Pressed by the thumb at the side of a tube cutter, this piece draws a sprung nut 2 mm outward, off its screw, against 16 N rising to 23 N, for no more than 30 N at the middle of the pressed face. From its pivot, a fixed 4 mm pin, the nut's notch lies 10 mm forward, is 3.8 mm wide and ends at 12.5 mm; the frame's outer edge lies 6 to 8.5 mm outboard, with an opening 9 mm high from 2.8 to 20.4 mm rearward, and a wall can end the stroke: it lies 3.8 mm inboard at mid-height, and its draft brings it to 3.6 mm at 4 mm above and below. Around the pivot the room is only 6.4 mm high; the site is wet, and 10,000 are made a year.

The nut must move outward when the thumb moves inward, so the button is a rocker. A finger 10 mm ahead of the pivot has a rounded end, 3.6 mm across, that rolls in the notch. A turn of asin(2 / 10) = 11.5° gives the 2 mm.

The pad runs from 3.6 to 18 mm behind the pivot. At its middle the thumb needs 23 x 10 / 10.8 = 21 N plus friction. Its rear end then meets the wall, which takes a hard push instead of the nut.

The pad is a wedge, 11.8 mm outboard at the rear, where it moves most, and almost flush at the front. Four ribs stop the thumb from slipping.

Acetal slides well on the steel pin and nut without grease. It is injection moulded, 8.4 mm high at the pad and 6 mm at the rocker, and the pad is cored out from inside.

The model, in FreeCAD:

```python
"""Release button."""

import math

import FreeCAD as App
import Part
from FreeCAD import Vector

PIVOT_HOLE = 4.1
BUTTON_TOP = -11.8
BUTTON_Y0 = -18
BUTTON_Y1 = -3.6
BUTTON_T = 8.4
BUTTON_RIBS = 4
BUTTON_STEP = 0.9
ROCKER_T, ROCKER_R, FINGER_L, FINGER_R = 6, 4, 10, 1.8  # its finger draws the nut out by a notch

ORIGIN = Vector(0, 0, 0)
X_AXIS, Y_AXIS, Z_AXIS = Vector(1, 0, 0), Vector(0, 1, 0), Vector(0, 0, 1)


def wedge(y0, y1, z, height, inset_y, inset_z):
    """A block from the YZ plane towards -X. Its far end is smaller by the insets on each side."""
    block = Part.makeWedge(
        y0, 0, -z, -z + inset_z, y0 + inset_y,
        y1, height, z, z - inset_z, y1 - inset_y,
    )
    return block.rotated(ORIGIN, Z_AXIS, 90)


def prism(y0, y1, thickness, height, taper=0, corner=0):
    """A rectangle drawn from the YZ plane towards -X with draft. corner rounds the outline."""
    inset = height * math.tan(math.radians(taper))
    z = thickness / 2
    if not corner:
        return wedge(y0, y1, z, height, inset, inset)

    # two crossing blocks, with a quarter cone in each corner
    long_block = wedge(y0, y1, z - corner, height, inset, 0)
    wide_block = wedge(y0 + corner, y1 - corner, z, height, 0, inset)
    quarter = Part.makeCone(corner, corner - inset, height, ORIGIN, Z_AXIS, 90).rotated(ORIGIN, Y_AXIS, -90)
    centres = [
        (y1 - corner, z - corner),
        (y0 + corner, z - corner),
        (y0 + corner, corner - z),
        (y1 - corner, corner - z),
    ]
    corners = [
        quarter.rotated(ORIGIN, X_AXIS, 90 * k).translated(Vector(0, cy, cz))
        for k, (cy, cz) in enumerate(centres)
    ]
    return long_block.multiFuse([wide_block] + corners).removeSplitter()


def sagitta_arc(start, end, sagitta):
    """An arc that bulges to the left of the way from start to end."""
    chord = end - start
    left = Vector(-chord.y, chord.x, 0).normalize()
    return Part.Arc(start, (start + end) * 0.5 + left * sagitta, end).toShape()


def button_outside():
    step = (BUTTON_Y1 - BUTTON_Y0) / BUTTON_RIBS

    web = [(-2.8, 0), (-2.8, -7), (0, -7), (2.8, -2), (2.8, 2), (FINGER_R - 0.2, FINGER_L - 1), (0.3 - FINGER_R, FINGER_L - 1)]
    web_outline = Part.makePolygon([Vector(x, y, -ROCKER_T) for x, y in web + web[:1]])
    half = prism(-10, 15, ROCKER_T, 6, 1)
    rocker = (
        Part.makeCylinder(ROCKER_R, 2 * ROCKER_T, Vector(0, 0, -ROCKER_T))
        .fuse(Part.Face(web_outline).extrude(Vector(0, 0, 2 * ROCKER_T)))
        .fuse(Part.makeCylinder(FINGER_R, 2 * ROCKER_T, Vector(0, FINGER_L, -ROCKER_T)))
        .removeSplitter()
        .common(half.fuse(half.rotated(ORIGIN, Y_AXIS, 180)).removeSplitter())
    )

    crests = [
        Vector(BUTTON_TOP + k * BUTTON_STEP + 0.5, BUTTON_Y0 + k * step, -BUTTON_T)
        for k in range(BUTTON_RIBS + 1)
    ]
    crests[0] = Vector(BUTTON_TOP, BUTTON_Y0, -BUTTON_T)
    edges = [sagitta_arc(a, b, 0.5) for a, b in zip(crests, crests[1:])]
    corners = [crests[-1], Vector(0, BUTTON_Y1, -BUTTON_T), Vector(0, BUTTON_Y0, -BUTTON_T), crests[0]]
    edges += [Part.LineSegment(a, b).toShape() for a, b in zip(corners, corners[1:])]
    return (
        Part.Face(Part.Wire(edges))
        .extrude(Vector(0, 0, 2 * BUTTON_T))
        .common(prism(BUTTON_Y0 + 0.01, BUTTON_Y1 - 0.01, BUTTON_T, 14, 1, corner=0.6))
        .fuse(rocker)
        .removeSplitter()
    )


def button_pocket():
    """It cores the button out from inside"""
    return prism(BUTTON_Y0 + 2.2, -7.5, BUTTON_T - 4, 7, 1, corner=1)


result = (
    button_outside()
    .cut(button_pocket())
    .cut(Part.makeCylinder(PIVOT_HOLE / 2 + 0.05, 2 * BUTTON_T, Vector(0, 0, -BUTTON_T)))
    .removeSplitter()
)
Part.show(result)
```
